Every cable of a machine's switch cabinet enters from below. Design the plate that closes the cabinet's foot and takes the glands.

The cabinet is bent from 2 mm sheet, 560 wide and 160 deep outside, with 4 mm outer corner radii. Positions are from its middle and its back.
- Eighteen cables of 5 to 16 mm, each in an M25 × 1.5 gland, 29 across flats, 9 of thread.
- One mains lead in an M32 × 1.5 gland, 36 across flats. It rises at 200 to the right, 67 from the back.
- A terminal strip 490 wide hangs 72 above the plate, near the back. Cables should run up to it as straightly as they can.
- A bar fills the front 8 mm inside.

The room is full of cotton fly, which must not get in. 150 a year.

Nineteen glands in a narrow plate leave no room for a spanner on lock nuts, so I tap the plate itself. That sets the thickness: 4 mm holds 2.7 turns of a 1.5 pitch, while the cabinet's 2 mm would hold only 1.3. The plate is DC01, laser cut to 560 × 160 with 4 mm corners, and the holes are drilled and tapped. It is welded in, so there is no joint for fly to pass.

Fourteen M25 holes stand in a row 27 from the back, under the terminals. Their pitch of 36 leaves at least 2.5 between neighbouring hexagons, however they are turned, and the row spans 468, within the strip's 490.

The other four stand in a second row, 67 from the back, at -234, 54, 108 and 240, with the M32 hole at 200. The rows are 40 apart, so even the M32 hexagon stays 2.5 clear of the back row.

CAD program (CadQuery, mm):

```python
"""Gland plate."""

import cadquery as cq

SKIN = 2
LOOP_R = 200
COLUMN_Y = 470
TIE = 50
COLUMN_OUT = COLUMN_Y + TIE / 2
CABINET_X = 280
CABINET_DEPTH = 160
GLAND_Y = -572
GLAND_T = 4
CABINET_Y = -COLUMN_OUT - TIE
GLAND_XS = [36 * (k - 6.5) for k in range(14)]
FRONT_GLAND_Y = GLAND_Y - 40
GLANDS = [(x, GLAND_Y) for x in GLAND_XS] + [(x, FRONT_GLAND_Y) for x in (-234, 54, 108, 240)]


def make_cabinet_top():
    return (
        cq.Workplane("XY", origin=(0, -CABINET_DEPTH, 0))
        .box(2 * CABINET_X, CABINET_DEPTH, GLAND_T, centered=(True, False, False))
        .edges("|Z")
        .fillet(2 * SKIN)
    )


result = (
    make_cabinet_top()
    .faces(">Z")
    .workplane(origin=(0, 0, 0))
    .pushPoints([(x, y - CABINET_Y) for x, y in GLANDS])
    .hole(25)
    .pushPoints([(LOOP_R, FRONT_GLAND_Y - CABINET_Y)])
    .hole(32)
)
```
